The stationary outer ring of a tapered roller bearing is pressed into an axle housing with a 95.25 mm seat, 24 mm deep, at 0.025 to 0.075 mm interference, against a shoulder with a 78 mm bore and a 1.5 mm fillet. Measured from that shoulder, eighteen hardened rollers touch the ring from 4.2 to 20.1 mm along a cone of 22° half angle, which opens towards the front from an apex on the axis 89.1 mm behind the shoulder; rollers, cage and inner ring enter together from the front. Each roller presses with up to 4.8 kN, total thrust on the shoulder reaches 20 kN, the ring runs in gear oil at up to 130 °C, and 300,000 are needed a year.

Rolling contact at 4.8 kN a roller calls for a hard, clean steel: 100Cr6 at 61 HRC. The ring is forged with its hole, turned, hardened, and ground on its faces, outside and raceway.

The bore is one 22° raceway without ribs, because the rollers must enter from the front. Its cone measures 72 mm across at the back face, where the edge is rounded, and it is crowned by 6 microns so that the rollers' edges don't dig in.

A width of 21 mm is enough. A shallow 60° chamfer at the mouth lets the raceway run 0.4 mm past the rollers' contact and still leaves a wall 2.4 mm thick at the front, not a knife edge that would crack in the quench.

The 2 mm back corner clears the housing's 1.5 mm fillet and leads the ring into its seat. On the shoulder, 20 kN over about 1,760 mm² is 11 MPa.

The model, in CadQuery:

```python
"""Cup."""

from math import hypot, radians, tan
import cadquery as cq

OUTSIDE_D = 95.25  # 3 3/4 in housing seat, ABMA 19.2 inch series
CUP_WIDTH = 21
CUP_ANGLE = 22
CUP_SMALL_D = 72  # the raceway at the back face
CROWN = 0.006  # each raceway and each roller falls away toward its ends, so that no edge bears
CUP_MOUTH_D, CUP_MOUTH_ANGLE = 90.4, 60  # a shallow chamfer, so that the raceway runs on past the rollers
CUP_FRONT_R, CUP_BACK_R = 0.5, 2
CUP_THROAT_R = 1
APEX_Z = -CUP_SMALL_D / 2 / tan(radians(CUP_ANGLE))


def level(angle, z):
    """Where a line from the apex reaches the height z."""
    return (z - APEX_Z) * tan(radians(angle)), z


def crowned(corners, crown):
    """A closed outline through the corners. Its closing side bulges by crown."""
    (x0, y0), (x1, y1) = corners[-1], corners[0]
    length = hypot(x1 - x0, y1 - y0)
    middle = (
        (x0 + x1) / 2 + crown * (y1 - y0) / length,
        (y0 + y1) / 2 - crown * (x1 - x0) / length,
    )
    return cq.Workplane("XY").polyline(corners).threePointArc(middle, corners[0]).wire().val()


def cup_section():
    mouth_width = CUP_MOUTH_D / 2 - level(CUP_ANGLE, CUP_WIDTH)[0]
    mouth_depth = mouth_width / (tan(radians(CUP_MOUTH_ANGLE)) - tan(radians(CUP_ANGLE)))
    return [
        (CUP_SMALL_D / 2 + CROWN, 0),  # back face
        (OUTSIDE_D / 2, 0),  # housing seat
        (OUTSIDE_D / 2, CUP_WIDTH),  # front face
        (CUP_MOUTH_D / 2, CUP_WIDTH),  # mouth
        (level(CUP_ANGLE, CUP_WIDTH - mouth_depth)[0] + CROWN, CUP_WIDTH - mouth_depth),  # raceway
    ]


section = (
    cq.Sketch()
    .face(crowned(cup_section(), CROWN))
    .vertices("<X")
    .fillet(CUP_THROAT_R)
    .reset()
    .vertices(">X and <Y")
    .fillet(CUP_BACK_R)
    .reset()
    .vertices(">X and >Y")
    .fillet(CUP_FRONT_R)
    .reset()
)

cup = cq.Workplane("XZ").placeSketch(section).revolve(360, (0, 0, 0), (0, 1, 0))

result = cup
```
